Front door of a plasma cleaner's quartz chamber, 300 a year. Places are (right, up) from the chamber's axis, in mm.

- It seals on a ground glass rim, 152 to 165 in diameter. Vacuum presses it on with 2.0 kN; metal must stay 0.8 off the glass.
- It swings on two upright 4 mm pins at -92.5, 6 in front of its back. Their brackets begin 73.3 above and 73 below the axis, over 0.8 washers. Open stops meet its back 8 to 11.5 left of the pins.
- A 43 clear view is centred at (33, 0). Its 52 x 3.3 pane lies on a 46 x 1.5 O-ring, under a 0.5 washer and a 68 x 4 ring with three M2.5 screws on a 59 circle.
- An M10 x 1 gas fitting with a 12 x 1.5 O-ring enters the front at (46, -50).
- Magnets, 12 x 3, lie flush in the back at (83, -83), (78, 80), (-75.5, -84) and (-75.5, 84.3).
- A sprung leaf earths the door at its left edge, 25 to 65 below the axis.
- Oxygen plasma meets the back. No screw hole may leak.

Seal, hinge, window and gas inlet must keep their places on one flat piece, so the door is milled from 6061 plate, 197 x 190 x 12 mm. Anodising protects the face toward the plasma; the left edge stays bare for the earthing leaf.

A plain disc this thick would bow 4 x 0.101 x 79⁴ / (64 x 1.1 x 10⁷) = 0.02 mm. The window adds to that, but the gap to the glass is 0.8.

The seal is a 6 mm cord in a dovetail 4.2 deep. Under vacuum it is squeezed by 1 - 5.0/6 = 17%. The 5.3 mouth is narrower than the cord, so the ring stays in when the door opens. A 9.2 mm entry hole admits the cutter, and later a pick. It breaks only the outer lip, so the vacuum side stays whole.

The pane drops in from the front, and the atmosphere presses it onto its O-ring. The ring's screw holes are blind and leave 2.8 mm of metal.

Notches at the left corners clear the brackets. Between them the heel takes the pressed-in pins and reaches 11.5 mm past them to the stops.

CAD program (FreeCAD, mm):

```python
"""Door, lying on its back.

The origin is where the chamber's axis meets the door's back. x is right and y is up on the hung door; z runs from its back to its front.
So UP and DOWN here point to the door's front and back, and BACK and FRONT point up and down on the hung door.
"""

import math
import FreeCAD as App
import Part
from FreeCAD import Vector

UP = Vector(0, 0, 1)
DOWN = Vector(0, 0, -1)
FRONT = Vector(0, -1, 0)
BACK = Vector(0, 1, 0)
COARSE = {2.5: 0.45, 3: 0.5, 4: 0.7}
DRILL_POINT = 0.3
PLUG_THREAD, PLUG_RING = 10, 12  # M10 x 1 gas fitting, sealed by an O-ring under its shoulder
SMALL_GROOVE = 1.15
SMALL_GROOVE_W = 2
DOOR_LEFT, DOOR_RIGHT, DOOR_H, DOOR_T, DOOR_CORNER, DOOR_EDGE = -104, 93, 190, 12, 4, 0.5
NOTCH_ROOT_R, NOTCH_CORNER_R = 1.5, 2
DOOR_GROOVE_H = 4.2
DOOR_GROOVE_D, DOVETAIL_MOUTH, DOVETAIL_LAND, DOVETAIL_ANGLE = 158, 5.3, 0.3, 60  # the mouth is narrower than the cord, and keeps the ring
DOVETAIL_FLOOR = DOVETAIL_MOUTH + 2 * (DOOR_GROOVE_H - DOVETAIL_LAND) / math.tan(math.radians(DOVETAIL_ANGLE))
DOVETAIL_ENTRY_D = 9.2  # lets the cutter in, and a pick under the ring
DOVETAIL_ENTRY = (0, (DOOR_GROOVE_D + DOVETAIL_ENTRY_D - DOVETAIL_MOUTH) / 2 + DOVETAIL_LAND)
HEEL = 11.5
PIN_X = DOOR_LEFT + HEEL
PIN_D = 4
BRACKET_H = 22
BRACKET_RIGHT = 6
BRACKET_SCREW_XS = (-6, 17)
PIN_SEAT, PIN_PILOT, PIN_SEAT_L = PIN_D - 0.02, PIN_D - 0.2, 9  # a hardened ISO 8734 pin is pressed into the door
THRUST_T, HINGE_PLAY = 0.8, 0.3  # bronze washers; end play under the upper bracket
BRACKET_HS = [(BRACKET_H - DOOR_H) / 2, (DOOR_H - BRACKET_H) / 2 + HINGE_PLAY]
NOTCH_CLEAR = BRACKET_RIGHT + 3  # from the pin to the upright face of the door's notches
KNUCKLE_H = DOOR_H / 2 - BRACKET_H - THRUST_T
CATCH = (83, -83)
SENSOR = (78, 80)
MAGNET_D, MAGNET_T, MAGNET_FIT = 12, 3, 0.1  # glued into the door's back
HINGE_MAGNETS = [(PIN_X + BRACKET_SCREW_XS[1], h) for h in BRACKET_HS]  # with the catch's, their pull falls inside the seal and lays the door flat
DOOR_MAGNETS = [CATCH, SENSOR, *HINGE_MAGNETS]
WINDOW_X, WINDOW_CLEAR = 33, 43
RING_OD = 68
RING_T = 4
RING_PROUD = 1.5
RING_PCD = 59
RING_POCKET = RING_OD + 0.2
PANE_D, PANE_T, CUSHION_T, PANE_RING = 52, 3.3, 0.5, 46  # borosilicate, which stops the plasma's short ultraviolet
RING_TAP = 6
PANE_POCKET = PANE_D + 1
RING_Z = DOOR_T + RING_PROUD - RING_T  # above the door's back
PANE_Z = RING_Z - CUSHION_T - PANE_T
PANE_LIFT = 0.1  # the O-ring keeps the pane off its seat
GAS_PORT = (46, -50)


def circle_of(count, pcd, start=90, centre=(0, 0)):
    turns = [math.radians(start + 360 * k / count) for k in range(count)]
    return [(centre[0] + pcd / 2 * math.cos(a), centre[1] + pcd / 2 * math.sin(a)) for a in turns]


def small_groove(at, ring):
    """The face groove for an O-ring of that bore."""
    outer = Part.makeCylinder(ring / 2 + SMALL_GROOVE_W, SMALL_GROOVE, Vector(*at), DOWN)
    return outer.cut(Part.makeCylinder(ring / 2, SMALL_GROOVE, Vector(*at), DOWN))


def bore(places, d, depth, way=DOWN):
    """Flat-bottomed holes, drilled that way from each place."""
    return [Part.makeCylinder(d / 2, depth, Vector(*at), way) for at in places]


def tap(places, d, depth):
    """Blind tapped holes, drilled 1.5 pitches deeper than the thread."""
    return bore(places, d, depth) + bore(places, d - COARSE[d], depth + 1.5 * COARSE[d])


RING_SCREWS = circle_of(3, RING_PCD, centre=(WINDOW_X, 0))


def fillet_corners(plate, x, y, radius):
    """Round the upright edges at (x, y) and (x, -y)."""
    edges = [
        e for e in plate.Edges
        if abs(e.CenterOfMass.x - x) < 0.01 and abs(abs(e.CenterOfMass.y) - y) < 0.01
        and abs(e.CenterOfMass.z - DOOR_T / 2) < 0.01
    ]
    return plate.makeFillet(radius, edges)


def door_plate():
    notch_x = PIN_X + NOTCH_CLEAR
    plate = Part.makeBox(DOOR_RIGHT - notch_x, DOOR_H, DOOR_T, Vector(notch_x, -DOOR_H / 2, 0))
    knuckle = Part.makeBox(DOOR_RIGHT - DOOR_LEFT, 2 * KNUCKLE_H, DOOR_T, Vector(DOOR_LEFT, -KNUCKLE_H, 0))
    plate = plate.fuse(knuckle).removeSplitter()
    plate = fillet_corners(plate, notch_x, KNUCKLE_H, NOTCH_ROOT_R)
    plate = fillet_corners(plate, notch_x, DOOR_H / 2, NOTCH_CORNER_R)
    plate = fillet_corners(plate, DOOR_RIGHT, DOOR_H / 2, DOOR_CORNER)
    return plate.makeChamfer(DOOR_EDGE, [e for e in plate.Edges if e.CenterOfMass.z > DOOR_T - 0.01])


def dovetail():
    """The door ring's groove."""
    flank = [(DOVETAIL_MOUTH / 2, 0), (DOVETAIL_MOUTH / 2, DOVETAIL_LAND), (DOVETAIL_FLOOR / 2, DOOR_GROOVE_H)]
    points = [Vector(DOOR_GROOVE_D / 2 + side * half, 0, z) for side in (1, -1) for half, z in flank[::side]]
    section = Part.Face(Part.makePolygon(points + points[:1]))
    return section.revolve(Vector(0, 0, 0), UP, 360)


window = [(WINDOW_X, 0, DOOR_T)]
cuts = [dovetail()]
cuts += bore([(*DOVETAIL_ENTRY, 0)], DOVETAIL_ENTRY_D, DOOR_GROOVE_H, UP)
cuts += bore(window, RING_POCKET, DOOR_T - RING_Z)
cuts += bore(window, PANE_POCKET, DOOR_T - PANE_Z + PANE_LIFT)
cuts += bore(window, WINDOW_CLEAR, DOOR_T)
for at, ring in (((WINDOW_X, 0, PANE_Z), PANE_RING), ((*GAS_PORT, DOOR_T), PLUG_RING)):
    cuts.append(small_groove(at, ring))
cuts += tap([(x, h, RING_Z) for x, h in RING_SCREWS], 2.5, RING_TAP)
cuts += bore([(*GAS_PORT, DOOR_T)], PLUG_THREAD, DOOR_T)
cuts += bore([(*at, 0) for at in DOOR_MAGNETS], MAGNET_D + MAGNET_FIT, MAGNET_T, UP)
for end, way in ((-KNUCKLE_H, BACK), (KNUCKLE_H, FRONT)):
    seat = Vector(PIN_X, end, DOOR_T / 2)
    cuts += bore([seat], PIN_SEAT, PIN_SEAT_L, way)
    cuts.append(Part.makeCone(PIN_PILOT / 2, 0, DRILL_POINT * PIN_PILOT, seat + way * PIN_SEAT_L, way))

door = door_plate()
for tool in cuts:
    door = door.cut(tool)

result = door.removeSplitter()
Part.show(result)
```
